A servo motor's front bearing sits behind a recess in its flange. This part closes the recess round the shaft. Distances run back from the flange's mounting face.

- Recess: 89 mm across, floor at 5, with a 55 mm bore beyond it for centring. The bearing starts at 7.5.
- The flange's pilot ends at -3; nothing may stand in front of it.
- Shaft: 30 mm. A retaining ring on it sweeps 38.2 mm from 6 to 7.5.
- Customers may add a 30 x 45 x 7 mm shaft seal from the front.
- Four M4 socket screws on a 77 mm circle at 45°, heads 7 mm wide and 4 mm high, on sealing washers 1 mm thick. Each pulls with 1,000 N.
- An O-ring, 84 mm inside with 1 mm cord, seals against the recess floor.
- IP67 outside the shaft passage; 20,000 covers a year.

At this volume a die-casting in A380 gives the pockets and screw seats for nothing. The faces that centre or seal are turned, with the bores behind the seal.

The cover is 87.2 mm across and stands clear of the recess wall, so it centres only on its 55 mm pilot. A rebate at the rim squeezes the 1 mm O-ring to 0.75 mm. The ring lies outside the screws, which is why these need their sealing washers.

The front face is at -2.5, half a millimetre behind the pilot's end. Screw seats at 2.6 bring washer and head just below that face. The 45 mm bore is 7 mm deep and takes the optional seal flush, against a 1 mm lip that clears the shaft by 0.5 mm. Behind the lip the bore opens to 49 mm for the retaining ring. Eight pockets, 4.5 mm deep, leave a 3 mm floor. They don't reach the metal between the 45 mm bore and each screw seat: four lumps stay there, about 18 mm wide, 10 mm long and 7.5 mm thick, where the casting may be porous. Before the die is cut, each screw seat should run on inward, at the same depth, to 25 mm from the axis; that still leaves a 2.5 mm wall round the bore.

The model, in FreeCAD:

```python
"""Bearing cover."""

import FreeCAD as App
import Part
from FreeCAD import Vector
from math import asin, cos, degrees, radians, sin, tan

STOCK = 0.6
PIN_DRAFT = 2
LEAD_IN = 0.5
SLIP = 0.04  # play of a spigot, off its diameter
SPIGOT_GROOVE_DEPTH = 0.75
ABUTMENT_D = 55
RECESS_FLOOR = 5
CAP_D, CAP_FACE, CAP_SCREW_PCD, CAP_SCREW_Z = 87.2, -2.5, 77, 2.6
SEAL_D, SEAL_FLOOR, SEAL_LIP_END, SEAL_LIP_D = 45, 4.5, 5.5, 31
CAP_SEAL_D, CAP_PILOT_END, CAP_PILOT_BORE = 84, 7, 49  # its O-ring lies outside the screws
POCKET_R, POCKET_RIB, POCKET_CLEAR, POCKET_DEPTH = (24.5, 40.5), 4, 9, 4.5

ORIGIN, AXIS = Vector(0, 0, 0), Vector(0, 0, 1)


def lean(height, angle):
    """What a drafted wall gains over its height."""
    return height * tan(radians(angle))


def polar(radius, angle, z=0):
    return Vector(radius * cos(radians(angle)), radius * sin(radians(angle)), z)


def bolt_circle(radius, first, count=4):
    return [polar(radius, first + 360 / count * k) for k in range(count)]


CAP_SCREWS = bolt_circle(CAP_SCREW_PCD / 2, 45)


def section(points):
    """Half a section through the axis, as (radius, z), for a revolve; a third number rounds that corner."""
    corners = [Vector(p[0], 0, p[1]) for p in points]
    rounds = []
    for k, corner in enumerate(corners):
        start = middle = end = corner
        if len(points[k]) == 3:
            radius = points[k][2]
            back = (corners[k - 1] - corner).normalize()
            ahead = (corners[(k + 1) % len(corners)] - corner).normalize()
            half = back.getAngle(ahead) / 2
            start = corner + back * (radius / tan(half))
            end = corner + ahead * (radius / tan(half))
            middle = corner + (back + ahead).normalize() * (radius / sin(half) - radius)
        rounds.append((start, middle, end))
    edges = []
    for k, (start, middle, end) in enumerate(rounds):
        edges.append(Part.makeLine(rounds[k - 1][2], start))
        if len(points[k]) == 3:
            edges.append(Part.Arc(start, middle, end).toShape())
    return Part.Face(Part.Wire(edges))


def cones(places, diameter, z0, z1, angle):
    """Drafted bosses or core pins: diameter at z0, growing toward z1."""
    height = z1 - z0
    return [Part.makeCone(diameter / 2, diameter / 2 + lean(height, angle), height, place + Vector(0, 0, z0))
            for place in places]


def revolved(points):
    return section(points).revolve(ORIGIN, AXIS, 360)


def cap_reliefs():
    """The four screw seats of the bearing cover, open to its rim."""
    middle = CAP_SCREW_PCD / 2 + 5
    height = CAP_SCREW_Z - CAP_FACE

    def slot(radius, z):
        inner, outer = Vector(middle - 5, 0, z), Vector(middle + 5, 0, z)
        side = Vector(0, radius, 0)
        return Part.Wire([
            Part.makeLine(inner - side, outer - side),
            Part.makeCircle(radius, outer, AXIS, -90, 90),
            Part.makeLine(outer + side, inner + side),
            Part.makeCircle(radius, inner, AXIS, 90, 270),
        ])

    relief = Part.makeLoft([slot(5.5, CAP_FACE), slot(5.5 - lean(height, 5), CAP_SCREW_Z)], True, True)
    return [relief.rotated(ORIGIN, AXIS, 45 + 90 * k) for k in range(4)]


def cap_pocket():
    """One of eight cast pockets, between a rib on the x axis and a screw seat."""
    corner_r = 2.2
    inner_r, outer_r = POCKET_R[0] + corner_r, POCKET_R[1] - corner_r
    rib, seat = POCKET_RIB / 2 + corner_r, POCKET_CLEAR + corner_r
    # directions from the axis to the centres of the corner rounds
    rib_in, rib_out = degrees(asin(rib / inner_r)), degrees(asin(rib / outer_r))
    seat_in, seat_out = 45 - degrees(asin(seat / inner_r)), 45 - degrees(asin(seat / outer_r))

    def mouth(inset, z):
        radius = corner_r - inset
        a, b = polar(inner_r, rib_in, z), polar(outer_r, rib_out, z)
        c, d = polar(outer_r, seat_out, z), polar(inner_r, seat_in, z)
        centre = Vector(0, 0, z)
        return Part.Wire([
            Part.makeLine(a + polar(radius, -90), b + polar(radius, -90)),
            Part.makeCircle(radius, b, AXIS, -90, rib_out),
            Part.makeCircle(POCKET_R[1] - inset, centre, AXIS, rib_out, seat_out),
            Part.makeCircle(radius, c, AXIS, seat_out, 135),
            Part.makeLine(c + polar(radius, 135), d + polar(radius, 135)),
            Part.makeCircle(radius, d, AXIS, 135, seat_in + 180),
            Part.makeCircle(POCKET_R[0] + inset, centre, AXIS, rib_in, seat_in),
            Part.makeCircle(radius, a, AXIS, rib_in + 180, 270),
        ])

    top = CAP_FACE + POCKET_DEPTH
    pocket = Part.makeLoft([mouth(0, CAP_FACE), mouth(lean(POCKET_DEPTH, 12), top)], True, True)
    return pocket.makeFillet(0.8, [e for e in pocket.Edges if e.CenterOfMass.z > top - 0.01])


def cap_casting():
    back, pilot_end = RECESS_FLOOR + STOCK, CAP_PILOT_END + STOCK
    seal_r, pilot_r, lip_r = (SEAL_D - STOCK) / 2, (ABUTMENT_D + STOCK) / 2, (SEAL_LIP_D - STOCK) / 2
    casting = revolved([(seal_r, CAP_FACE), (CAP_D / 2 - lean(back - CAP_FACE, PIN_DRAFT), CAP_FACE, 0.6), (CAP_D / 2, back),
                        (pilot_r + 0.2, back), (pilot_r, pilot_end), (CAP_PILOT_BORE / 2 - 0.3, pilot_end), (CAP_PILOT_BORE / 2 - 0.6, SEAL_LIP_END + STOCK),
                        (lip_r - 0.2, SEAL_LIP_END + STOCK), (lip_r, SEAL_FLOOR - STOCK), (seal_r - 0.4, SEAL_FLOOR - STOCK)])
    pocket = cap_pocket()
    pair = [pocket, pocket.mirror(ORIGIN, Vector(0, 1, 0))]
    casting = casting.cut([p.rotated(ORIGIN, AXIS, 90 * k) for k in range(4) for p in pair])
    casting = casting.cut(cap_reliefs())
    return casting.cut(cones(CAP_SCREWS, 4.5, CAP_SCREW_Z, back, 5))


CAP_PILOT_R, CAP_REBATE_R, CAP_REBATE_Z = (ABUTMENT_D - SLIP) / 2, CAP_SEAL_D / 2 + 0.1, RECESS_FLOOR - SPIGOT_GROOVE_DEPTH
CAP_BACK = [(CAP_PILOT_R - 0.3, CAP_PILOT_END), (CAP_PILOT_R, CAP_PILOT_END - 0.3), (CAP_PILOT_R, RECESS_FLOOR),
            (CAP_REBATE_R, RECESS_FLOOR), (CAP_REBATE_R, CAP_REBATE_Z)]
CAP_BACK_BORE = [(CAP_PILOT_BORE / 2, CAP_PILOT_END), (CAP_PILOT_BORE / 2, SEAL_LIP_END), (SEAL_LIP_D / 2, SEAL_LIP_END), (SEAL_LIP_D / 2, SEAL_FLOOR - 1)]
CAP_SEAL_BORE = [(SEAL_D / 2 + LEAD_IN, CAP_FACE), (SEAL_D / 2, CAP_FACE + LEAD_IN), (SEAL_D / 2, SEAL_FLOOR)]

part = cap_casting()
part = part.cut(revolved([(0, 10), (0, SEAL_FLOOR - 1), *CAP_BACK_BORE[::-1], *CAP_BACK, (50, CAP_REBATE_Z), (50, 10)]))
part = part.cut(revolved([(0, CAP_FACE), *CAP_SEAL_BORE, (0, SEAL_FLOOR)]))

result = part
Part.show(result)
```
